- Closes the back of a plug's contact carrier, holds four pin heads down and guides the cores' ferrules into them.
- z = 0 is the plane where it lands on the carrier's central post; z runs toward the cable.
- The post is 7.2 mm across and takes a 3.5 × 13 mm tapping screw. Dowels of 3.6 mm, 4 mm high, stand at 45° and 225° on 23.5 mm radius. The carrier's own sleeves end at z = -1.
- Heads at 0°, 90°, 180° and 270° on a 36.5 mm circle: 15 mm across, with an outward flat 6.5 mm from their axes, ending at z = 17.
- Each flat has M5 set screws at z = 5 and 12, turned with a hex key from outside. Tightened on a ferrule, they still stand 1.7 mm out of the flat.
- Cores 7.8 mm across end at the heads, 15.75 mm from the plug's axis; their ferrules, 6.2 mm across, enter 7 mm bores there.
- Room inside the plug: 64 mm across.
- Mating pushes each pin back with 69 N; the three phase heads are at 240 V.
- 10,000 a year.

The cap stands between live heads, so it is PA6-GF30 V0, moulded in a straight pull.

Four sleeves continue the carrier's insulation round the heads. Their floor is at z = 17.3, which leaves the heads 0.3 mm of play, and a 2.5 mm plate 56 mm across joins them. A slot 6 mm wide in each outer side, open at z = 0, passes over the ends of both terminal screws and lets the key reach them after the cap is on.

One screw in a deep central well holds it. The well's floor is 2.5 mm thick, so a 13 mm screw still enters the post by 10.5 mm and can carry all four pins, 275 N. A single screw would let the cap turn and cock the pins, so two sleeved holes fit over the dowels.

Behind each head a funnel narrows from 10.8 to 8.6 mm and leads the core's ferrule into its bore.

The part in CadQuery (millimetres):

```python
"""Carrier cap."""

from math import radians, sqrt, tan
import cadquery as cq

DRAFT = 0.6
RIB_DRAFT = 1
WALL, PLATE, PLAY = 3, 2.5, 0.15
PIN_CIRCLE = 36.5
EARTH_AT = 270
HEAD_D = 15
HEAD_FLAT = 6.5
SLEEVE_WALL = 1.8
WIRE_OFFSET = 2.5
TERMINAL_D = 5
TERMINALS_Z = (16, 23)
POST_H, COVER_D, COVER_H, WELL_D = 14, 56, 17.3, 7.6
DOWEL_D = 3.6
DOWEL_R = 23.5
CORE_D = 7.8


def lean(length, angle=DRAFT):
    return length * tan(radians(angle))


def peg(d, root, tip):
    """A drafted boss or core pin along z, d across at its root."""
    height = abs(tip - root)
    direction = cq.Vector(0, 0, 1 if tip > root else -1)
    return cq.Solid.makeCone(d / 2, d / 2 - lean(height), height, cq.Vector(0, 0, root), direction)


def facing_front(z):
    return cq.Plane(origin=(0, 0, z), xDir=(1, 0, 0), normal=(0, 0, -1))


def poles(radius=PIN_CIRCLE / 2):
    return cq.Workplane("XY").polarArray(radius, EARTH_AT, 360, 4)


def dowels():
    return cq.Workplane("XY").polarArray(DOWEL_R, 45, 360, 2)


def head_outline(plane, grow):
    r, flat = HEAD_D / 2 + grow, HEAD_FLAT + grow
    y = sqrt(r**2 - flat**2)
    return cq.Workplane(plane).moveTo(flat, y).threePointArc((-r, 0), (flat, -y)).close()


top, slot_end = COVER_H + PLATE, WALL + TERMINALS_Z[-1] - POST_H + TERMINAL_D / 2 + 0.8

sleeve = head_outline(
    facing_front(COVER_H), PLAY + SLEEVE_WALL + lean(COVER_H, RIB_DRAFT)
).extrude(COVER_H, taper=RIB_DRAFT)
sleeve = sleeve.cut(
    head_outline(cq.Plane.XY(), PLAY + lean(COVER_H, RIB_DRAFT)).extrude(COVER_H, taper=RIB_DRAFT)
)
# the key reaches the terminal screws through these slots
sleeve = sleeve.cut(
    cq.Workplane("XY")
    .center(HEAD_FLAT + 1, 0)
    .rect(5, TERMINAL_D + 1)
    .extrude(slot_end, taper=RIB_DRAFT)
)

cap = (
    cq.Workplane("XY", origin=(0, 0, COVER_H))
    .circle(COVER_D / 2)
    .extrude(PLATE)
    .faces(">Z")
    .edges()
    .fillet(0.8)
)
cap = cap.union(poles().eachpoint(sleeve.val()))
cap = cap.union(cq.Workplane(obj=peg(WELL_D + 2 * SLEEVE_WALL, COVER_H, 0)))
cap = cap.cut(cq.Workplane(obj=peg(WELL_D, top, PLATE)))
cap = cap.cut(cq.Workplane("XY").circle(1.95).extrude(PLATE, both=True))

cap = cap.union(dowels().eachpoint(peg(2 * DOWEL_D, COVER_H, 0)))
cap = cap.cut(dowels().eachpoint(peg(DOWEL_D + PLAY, 0, top)))

# funnels for the cores
funnels = poles(PIN_CIRCLE / 2 - WIRE_OFFSET)
core = cq.Solid.makeCone(
    CORE_D / 2 + 0.4, CORE_D / 2 + 1.5, PLATE + 4, cq.Vector(0, 0, COVER_H), cq.Vector(0, 0, 1)
)
cap = cap.union(funnels.eachpoint(peg(13.4, top, top + 4)))
cap = cap.cut(funnels.eachpoint(core))

result = cap
```
